A robot's wheel steers about this vertical pin. Heights are from the face where it is bolted to the wheel's knuckle.

The knuckle offers a 26 mm pilot bore, four M6 threads on a 46 mm circle and a 6 mm stop dowel at radius 30, 45° from the screws; a cup leaves 68 mm across. A fixed housing starts at 7. In it are a lip seal for a 30 mm land, from 7.5 to 12.5, and two tapered roller bearings, 25 mm bore and 15 wide, starting at 13 and 65. A steering gear with a 21 mm hexagon bore, set on with retaining compound, sits from 80 to 97. A locknut M20 x 1, 7 mm high, presses gear and bearings together.

The wheel's cable, with a 14 mm plug, runs up through the pin. Bending at the lower bearing reaches 170 N m, steering torque 100 N m. Splashed mud below, grease above. 100 a year.

The plug fixes the bore: 15 mm, widening to 23 at the bottom so that the cable can bend in. Inside a 25 mm journal that leaves a 5 mm wall. Its section modulus is about 1,335 mm³, so 170 N m gives about 130 MPa, which tempered 42CrMo4 takes easily.

I turn journals, seal land and thread in one set-up, so that they run true to each other. The lower journal is 0.015 mm over size and holds its cone fast. The upper one must let its cone slide when the locknut sets the preload. At 25.00 it wouldn't surely do so: the cone's bore is 25.00 at most and may be 0.012 mm less, which would make it tight. So this journal is 24.98 ± 0.005 mm, which leaves the cone 0.003 to 0.025 mm of play.

The torque goes through a milled hexagon, 20.9 mm across flats, from 79.5 up. It needs no keyway, which would cut into the thin wall there. A relief of 18.4 mm ends the M20 thread at its lower end.

At the foot is a flange, 62 x 6 mm, with a 3 mm pilot. Its four screws are countersunk, because the fixed housing stands 1 mm above them. The stop dowel passes through a notch at its edge.

CAD program (OpenSCAD, mm):

```openscad
// Kingpin.

$fn = 96;
eps = 0.01;

SLIP = 0.06;
BOND = 0.1;
LEAD = 0.5;
CLEAR_6 = 6.6;
SUNK_6 = 13.44;  // head of ISO 10642
BEARING_32005 = [25, 47, 15];
M6 = 0.015;
SLIDE = -0.02;  // of the upper journal, from the nominal diameter, within 0.005: its cone slides when the preload is set
CUP_Z = 178;
KING_D = 25;
KING_BORE = 15;
KING_TOP = 283;
KING_MOUTH = 23;
KING_PILOT = [26, 3];
KING_FLANGE = [62, 6];
KING_SCREW_R = 23;
KING_THREAD = [20, 1];  // M20 x 1
KING_THREAD_Z = 276;
KING_RELIEF = [18.4, 2];
KING_HEX = 21;
KING_HEX_D = 23.8;
KING_HEX_Z = 257.5;
KING_SEAL = [30, 47, 5];
KING_BEARING_Z = [191, 243];
STOP_R = 30;
STOP_PIN = [6, 24];

KING_FLANGE_TOP = CUP_Z + KING_FLANGE[1];

function xy(p) = [p[0], p[1]];
function toward(p, q, d) = xy(p) + d * (xy(q) - xy(p)) / norm(xy(q) - xy(p));

// Half the section of a round piece, as [radius, z]; a third number chamfers that corner.
module section(points) {
    n = len(points);
    polygon([
        for (i = [0 : n - 1])
            let (p = points[i], before = points[(i + n - 1) % n], after = points[(i + 1) % n])
            each len(p) == 3 ? [toward(p, before, p[2]), toward(p, after, p[2])] : [p]
    ]);
}

module countersunk(d, head, depth) {
    rotate_extrude()
        section([[0, eps], [head / 2, eps], [head / 2, 0], [d / 2, (d - head) / 2],
                 [d / 2, -depth - eps], [0, -depth - eps]]);
}

// The face that is bolted to the knuckle lies at z = 178; the notch for the stop pin lies toward +x.
module kingpin() {
    r = KING_D / 2;
    pilot = KING_PILOT[0] / 2;
    flange = KING_FLANGE[0] / 2;
    land = KING_SEAL[0] / 2;
    z0 = CUP_Z - KING_PILOT[1];
    relief = KING_THREAD_Z - KING_RELIEF[1];
    tight = r + M6 / 2;
    loose = r + SLIDE / 2;
    cone_top = KING_BEARING_Z[0] + BEARING_32005[2];

    difference() {
        rotate_extrude()
            section([
                [KING_MOUTH / 2, z0],
                [pilot, z0, LEAD],
                [pilot, CUP_Z],
                [flange, CUP_Z, 0.3],
                [flange, KING_FLANGE_TOP, 0.3],
                [land, KING_FLANGE_TOP],
                [land, KING_BEARING_Z[0], LEAD],
                [tight, KING_BEARING_Z[0]],
                [tight, cone_top],
                [loose, cone_top + 2],
                [loose, KING_HEX_Z - 1],
                [KING_HEX_D / 2, KING_HEX_Z],
                [KING_HEX_D / 2, relief, LEAD],
                [KING_RELIEF[0] / 2, relief],
                [KING_RELIEF[0] / 2, KING_THREAD_Z],
                [KING_THREAD[0] / 2, KING_THREAD_Z],
                [KING_THREAD[0] / 2, KING_TOP, 0.7],
                [KING_BORE / 2, KING_TOP, 1],
                [KING_BORE / 2, KING_BEARING_Z[0]]
            ]);

        // flange screws
        for (a = [45 : 90 : 315])
            rotate([0, 0, a])
                translate([KING_SCREW_R, 0, KING_FLANGE_TOP])
                    countersunk(CLEAR_6, SUNK_6, KING_FLANGE[1]);

        // notch for the stop pin
        translate([STOP_R, 0, CUP_Z - eps])
            cylinder(d = STOP_PIN[0] + SLIP, h = KING_FLANGE[1] + 2 * eps);

        // hexagon
        translate([0, 0, KING_HEX_Z])
            linear_extrude(relief - KING_HEX_Z + eps)
                difference() {
                    circle(KING_D);
                    circle((KING_HEX - BOND) / 2 / cos(30), $fn = 6);
                }
    }
}

kingpin();
```
